A forklift's drive axle has a flat-sided saddle on each side, 26 mm thick, which is bolted between two steel cheeks. The cheeks are welded and stand about 29 mm apart, so a gap of 0.5 to 3 mm is left on each side of the saddle, nominally 1.5. Fill it, so that the bolts clamp the axle without bending the cheeks.

Take the axle's centre as the datum. The axle tube is 60 mm in diameter. The saddle's flat side is 48 mm wide, centred on the axle, and ends 110 mm above it. Two M12 bolts cross the gap: one 4 mm ahead of the centre and 90 mm up, the other 6 mm behind and 52 mm up. The truck's weight passes from the cheeks straight into the axle tube; your part only sees clamping. Fitters choose the thickness at assembly. Four go into each truck.

Because the gap varies from truck to truck, this is a set of flat shims with one outline. The nominal one is 1.5 mm, and the others are cut from sheet between 0.5 and 3 mm by the same laser program.

The outline is 48 mm wide, like the saddle, and runs from 36 to 106 mm above the axle's centre. That keeps it 6 mm clear of the tube and 4 mm below the saddle's top. Both bolts pass through 13.5 mm holes, with 9.25 mm of steel left above the upper one and below the lower one. The clamped area thus surrounds each bolt, and the shim cannot wander out. Corners have a 4 mm radius.

S235 is ample in plain compression. The shim is zinc plated, since a thick coat of paint under a clamped joint would settle and slacken the bolts.

The part in FreeCAD (millimetres):

```python
"""Saddle shim, lying flat. X points to the truck's rear and Y up from the floor; the axle's centre is at X = 0, Y = 160."""

import FreeCAD as App
import Part
from FreeCAD import Vector

CLEAR = {4: 4.5, 5: 5.5, 6: 6.6, 8: 9, 10: 11, 12: 13.5, 16: 17.5}
SADDLE_W = 48
SHIM_T = 1.5
SHIM_Z = (196, 266)
SADDLE_BOLTS = [(-4, 250), (6, 212)]


def holes(shape, points, d):
    """Through holes along Z."""
    box = shape.BoundBox
    tools = [Part.makeCylinder(d / 2, box.ZLength + 2, Vector(x, y, box.ZMin - 1)) for x, y in points]
    return shape.cut(tools)


def block(x, y, z):
    """A box between the ends of three ranges."""
    return Part.makeBox(*(abs(b - a) for a, b in (x, y, z)), Vector(min(x), min(y), min(z)))


shim = block((-SADDLE_W / 2, SADDLE_W / 2), SHIM_Z, (0, SHIM_T))
shim = shim.makeFillet(4, [e for e in shim.Edges if e.BoundBox.ZLength > SHIM_T / 2])
shim = holes(shim, SADDLE_BOLTS, CLEAR[12])

result = shim
Part.show(result)
```
